A flat sliding tray of 1.5 mm card needs something on top to keep a food tub in place and to stiffen its long tongue. The tray is a disc 223 mm across with a tongue 44 mm wide that widens to 120 mm over its last 60 mm and ends 490 mm from the disc's centre; the tub's foot is 185 mm across, a ring 96 mm across already lies at the centre, and the handle's two feet stand at 455 mm with 62 mm free between them and 24 mm below its bar. The tub weighs up to 3.5 kg and the tray is pulled with about 14 N; one such piece is to be made.

One laser-cut piece of 3 mm card, glued flat to the tray, does both jobs.

The ring has a bore of 187 mm, so the tub drops in with 1 mm of play all round. It is 10 mm wide, which keeps it inside the tray's edge. At 3 mm high it holds the foot against a pull, yet the tub lifts out freely.

From the ring a bar 18 mm wide runs along the tongue to 478 mm from the centre, 12 mm short of its end. It passes between the handle's feet and under its bar. With the bar glued on, the tongue's second moment of area rises from 12 to about 200 mm⁴, some 16 times, so the tongue does not buckle when the tray is pushed home.

The part in OpenSCAD (millimetres):

```openscad
// Tub cradle. A ring round the tub's foot, with a spine that stiffens the tray's tongue.

$fn = 360;

SHELF_LAP = 12;
TUB_FOOT_D = 185;
TRAY_L = 490;
CRADLE_T = 3;
CRADLE_W = 10;
CRADLE_SPINE = 18;
SEAT_PLAY = 1;

seat = TUB_FOOT_D / 2 + SEAT_PLAY;

linear_extrude(CRADLE_T)
    difference() {
        union() {
            circle(seat + CRADLE_W);
            translate([0, -CRADLE_SPINE / 2])
                square([TRAY_L - SHELF_LAP, CRADLE_SPINE]);
        }
        circle(seat);
    }
```
